At the top of a twin-tube damper, one piece must steady the rod, hold its seal and close both tubes. The datum is the top end of the inner tube, 22 mm outside and 20 mm inside. The outer tube's bore is 29 mm, opening to 29.6 mm from 8.5 mm above the datum. A washer holds the piece down at 16.5 mm. From below, the rod's rubber bumper, 16.5 mm across, meets it 3.5 mm under the datum. The 10 mm rod runs in a bought liner, 12 mm outside and 10 mm long, and a bought seal, 22 mm across and 7 mm high, which should see little pressure. Oil that passes the liner must return to the gap between the tubes. A 27 x 1.5 mm O-ring seals the outer tube. Below the piece the oil reaches 120 bar and pushes it up with nearly 3,000 N. The yearly number is 100,000.

Stepped, round and wanted in large numbers, the guide is pressed from powder and sintered dense, then steam treated so that oil can't seep through. Seats, O-ring groove and drain are cut, and the spigot is ground.

The spigot, 20.05 mm across and 3.5 mm long, is an oil-tight press fit in the inner tube, whose end meets the 26 mm waist. The waist leaves a 1.5 mm gap to the 29 mm bore for returning oil. Above it, a rim of 29.5 mm, 6.5 mm high, centres the guide in the outer tube. The groove's 27.2 mm root squeezes the O-ring to 1.2 mm.

The liner is pressed in from below against a 1 mm lip. Between lip and seal lies a well, 2 mm deep and about 18 mm wide. A 1.5 mm hole drains it through the waist, so pressure can't build up under the seal. Short cones lead liner and seal into their seats.

The part in OpenSCAD (millimetres):

```openscad
// Rod guide. z = 0 is the spigot's lower end, 3.5 mm under the inner tube's top end; z points up.

$fn = 96;

TUBE_D = 32;
SPIGOT_D = 20.05;  // pressed into the inner tube, oil-tight
SPIGOT_H = 3.5;
GUIDE_D = 29.5;
GUIDE_WAIST = 26;
GUIDE_H = 20;
GUIDE_RIM_H = 6.5;
DRAIN_D = 1.5;
DRAIN_Z = 11.8;
LINER_D = 12;
LINER_L = 10;
LIP_BORE = 10.6;
// seat for a 10 x 22 x 7 seal, and the drained well under it
SEAL_D = 22;
SEAL_H = 7;
WELL_D = 18;
WELL_DEPTH = 2;
WELL_DRAFT = 0.4;
// lead-ins for liner and seal
LEAD_L = 1;
LEAD_W = 0.35;
ORING_ROOT = 27.2;
ORING_GROOVE = 2;
ORING_Z = 16.5;

module guide() {
    rotate_extrude()
        polygon([
            [LINER_D / 2 + LEAD_W, 0],
            [SPIGOT_D / 2, 0],
            [SPIGOT_D / 2, SPIGOT_H],
            [GUIDE_WAIST / 2, SPIGOT_H],
            [GUIDE_WAIST / 2, GUIDE_H - GUIDE_RIM_H],
            [GUIDE_D / 2, GUIDE_H - GUIDE_RIM_H],
            [GUIDE_D / 2, GUIDE_H],
            [SEAL_D / 2 + LEAD_W, GUIDE_H],
            [SEAL_D / 2, GUIDE_H - LEAD_L],
            [SEAL_D / 2, GUIDE_H - SEAL_H],
            [WELL_D / 2, GUIDE_H - SEAL_H],
            [WELL_D / 2 - WELL_DRAFT, GUIDE_H - SEAL_H - WELL_DEPTH],
            [LIP_BORE / 2, GUIDE_H - SEAL_H - WELL_DEPTH],
            [LIP_BORE / 2, LINER_L],
            [LINER_D / 2, LINER_L],
            [LINER_D / 2, LEAD_L],
        ]);
}

module oring_groove() {
    translate([0, 0, ORING_Z - ORING_GROOVE / 2])
        linear_extrude(ORING_GROOVE)
            difference() {
                circle(d = TUBE_D);
                circle(d = ORING_ROOT);
            }
}

// drains the well under the seal to the reservoir
module drain() {
    translate([0, 0, DRAIN_Z])
        rotate([0, 90, 0])
            cylinder(d = DRAIN_D, h = GUIDE_D);
}

difference() {
    guide();
    oring_groove();
    drain();
}
```
